We need the sliding element of a four-way hand-driven valve, running in a hardened, lapped sleeve with a 6.35 mm bore.

From the sleeve's front face, pairs of 3 mm round ports lie at 10 (return), 19 (rear chamber), 28 (pressure), 37 (front chamber) and 46 mm (return). The full bore ends at 57 mm. A 9.6 mm pocket runs from 58.6 mm to a fixed plate at 63 mm. A link pulls and pushes on a 3.15 mm pin, 13 mm ahead of the front face. The link's fork has a 3.2 mm slot, and reaches 3.5 mm aft of the pin and 4.5 mm ahead of it inside the slot.

Travel is 0.94 mm each way with about 13 N available. Centred, the valve must lock a load at 41 bar, yet respond within about 0.15 mm. With the link off, it must not move over 1.5 mm. Both ends see air. O-ring cord is 1.2 mm. Mineral oil, -54 to +82 °C; 300 a year.

Leakage and wear settle the material: 420 stainless, turned, hardened and ground to 6.34 mm, 0.01 under the bore.

The centre land is 3.1 mm wide and covers the pressure port by 0.05 mm each side. The outer lands cover the return ports by 0.12 mm. These four edges are ground last, to the ports of the spool's own sleeve. Between them the necks are 4.4 mm, leaving 16 mm² for oil.

O-ring grooves at 3 and 53 mm lie outside the ports, so each ring goes on from its own end without crossing one. Their 4.25 mm floors squeeze the cord by 12%, for low drag. Equal ends in air keep the spool balanced.

The rear end stops 1.3 mm short of the plate. A groove for a 4 mm E-clip at 59.9 mm stops it after 1.3 mm the other way. The front is a 3 mm tang, 9 mm long, with a 3.16 mm hole for the pin.

The part in FreeCAD (millimetres):

```python
"""Spool."""

import FreeCAD as App
import Part
from FreeCAD import Vector

EDGE = 0.5  # lead-in chamfers
SMALL_GROOVE = 1.7
HEAD_L = 63
FIRST_GALLERY, GALLERY_PITCH = 10, 9
GALLERIES = [FIRST_GALLERY + k * GALLERY_PITCH for k in range(5)]
FRONT_RETURN, _, PRESSURE, _, REAR_RETURN = GALLERIES
SPOOL_D = 6.34
SPOOL_NECK_D = 4.4
SPOOL_GROOVE_D = 4.25
SLEEVE_D = 12.66
METER_HOLE, PRESSURE_LAP, RETURN_LAP = 3, 0.05, 0.12  # ports are ground after hardening, and each spool's edges to the ports of its own sleeve
SLEEVE_RELIEF_L = 6
SLEEVE_LEAD_IN = 1.6
SPOOL_FLOAT = 1.3  # without its link, the spool stops on the locking plate one way and on its clip the other
SPOOL_END, SLEEVE_POCKET_FLOOR = HEAD_L - SPOOL_FLOAT, HEAD_L - SLEEVE_RELIEF_L + SLEEVE_LEAD_IN
SPOOL_CLIP, SPOOL_CLIP_Y = (4, 9, 0.7), SLEEVE_POCKET_FLOOR + SPOOL_FLOAT  # DIN 6799: groove, outside, thickness
SPOOL_PIN_Y, SPOOL_TANG_T, SPOOL_TANG_L, SPOOL_TANG_TIP = -13, 3, 9, 3.5
LINK_HOLE = 3.16
SPOOL_RINGS = [FRONT_RETURN - 7, REAR_RETURN + 7]  # far enough out for each to be fitted from its own end, without passing a port
SPOOL_NECKS = [(FRONT_RETURN + METER_HOLE / 2 + RETURN_LAP, PRESSURE - METER_HOLE / 2 - PRESSURE_LAP),
               (PRESSURE + METER_HOLE / 2 + PRESSURE_LAP, REAR_RETURN - METER_HOLE / 2 - RETURN_LAP)]


def ring(inner, outer, start, end):
    base = Vector(0, 0, start)
    return Part.makeCylinder(outer / 2, end - start, base).cut(Part.makeCylinder(inner / 2, end - start, base))


def cut_groove(shape, d0, d1, middle, width):
    return shape.cut(ring(d0, d1, middle - width / 2, middle + width / 2))


SPOOL_TIP = SPOOL_PIN_Y - SPOOL_TANG_TIP
SPOOL_GROOVES = [*((SPOOL_GROOVE_D, y, SMALL_GROOVE) for y in SPOOL_RINGS), *((SPOOL_NECK_D, (a + b) / 2, b - a) for a, b in SPOOL_NECKS)]
SPOOL_CLIP_GROOVE = (SPOOL_CLIP[0], SPOOL_CLIP_Y + SPOOL_CLIP[2] / 2, SPOOL_CLIP[2] + 0.05)

spool = Part.makeCylinder(SPOOL_D / 2, SPOOL_END - SPOOL_TIP, Vector(0, 0, SPOOL_TIP))
spool = spool.makeChamfer(EDGE, [e for e in spool.Edges if isinstance(e.Curve, Part.Circle)])
for d, y, width in [*SPOOL_GROOVES, SPOOL_CLIP_GROOVE]:
    spool = cut_groove(spool, d, SLEEVE_D, y, width)
for x in (-SPOOL_TANG_T / 2 - SPOOL_D, SPOOL_TANG_T / 2):
    spool = spool.cut(Part.makeBox(SPOOL_D, 2 * SPOOL_D, 2 * SPOOL_TANG_L, Vector(x, -SPOOL_D, SPOOL_TIP - SPOOL_TANG_L)))

# link pin
spool = spool.cut(Part.makeCylinder(LINK_HOLE / 2, SPOOL_TANG_T + 1, Vector(-(SPOOL_TANG_T + 1) / 2, 0, SPOOL_PIN_Y), Vector(1, 0, 0)))

result = spool
Part.show(result)
```
